Four infrared emitters surround one receiver in a drone's small obstacle sensor, and stray light from their backs would blind it. Something must screen the receiver inside the housing. Its round base, 6.0 mm in diameter and 0.9 mm high, sits just under the housing's roof on thin leads from the circuit board. Board and roof are 7.0 mm apart. The nearest emitter lead stands 5.0 mm from the receiver's axis. The screen goes on by hand from above before the housing closes, and stays dry. The housing's two halves then slide together over it from front and rear. One is used in each of 100,000 drones a year.

Light leaks through gaps, so the screen should touch both board and roof. A soft tube does that without tight tolerances. I mould it in black TPE, 7.3 mm high for the 7.0 mm space, and closing the housing squeezes it by 0.3 mm. Tube and housing can each be 0.1 mm off and the board's thickness 0.08 mm, together 0.28 mm, so at least 0.02 mm of squeeze remains. With a 7.1 mm tube, squeezed by only 0.1 mm, a gap of up to 0.18 mm could open.

At the top the bore is 5.9 mm, so it grips the 6.0 mm base and stays put while the housing is fitted. Toward the foot it opens slightly to slip over the base.

The wall is 0.8 mm. That puts the outside at 3.8 mm from the axis, about 1 mm clear of the nearest emitter lead. The outer top edge is chamfered by 0.6 mm, so that the sliding halves ride up onto it even where the squeeze reaches 0.58 mm; with a 0.2 mm chamfer they could butt against the tube's side. A flat rim 0.2 mm wide is left to meet the roof. The shape is a plain tube, parted at its foot.

The model, in CadQuery:

```python
"""Receiver sleeve. The z axis is the receiver's; z = 0 is the ground under the drone, so the foot, on the board, is at z = 65.7."""

import cadquery as cq

WALL = 1.1
SENSOR_Z1 = 73.8
SENSOR_BOARD_Z, SENSOR_BOARD_T = 64.9, 0.8
DOME_BASE = 6
SLEEVE_T, SLEEVE_SQUEEZE, SLEEVE_GRIP, SLEEVE_CHAMFER = 0.8, 0.3, 0.1, 0.6  # the squeeze is in height, the grip on the receiver's base in diameter
SENSOR_BOARD_TOP = SENSOR_BOARD_Z + SENSOR_BOARD_T


def make_receiver_sleeve():
    """Squeezed between board and roof, it screens the receiver from the emitters' backs."""
    top, r = SENSOR_Z1 - WALL + SLEEVE_SQUEEZE, DOME_BASE / 2 - SLEEVE_GRIP / 2
    return (
        cq.Workplane("XZ")
        .polyline([
            (r + 0.07, SENSOR_BOARD_TOP),
            (r + SLEEVE_T + 0.07, SENSOR_BOARD_TOP),
            (r + SLEEVE_T, top - SLEEVE_CHAMFER),
            (r + SLEEVE_T - SLEEVE_CHAMFER, top),
            (r, top),
        ])
        .close()
        .revolve(360, (0, 0, 0), (0, 1, 0))
    )


result = make_receiver_sleeve()
```
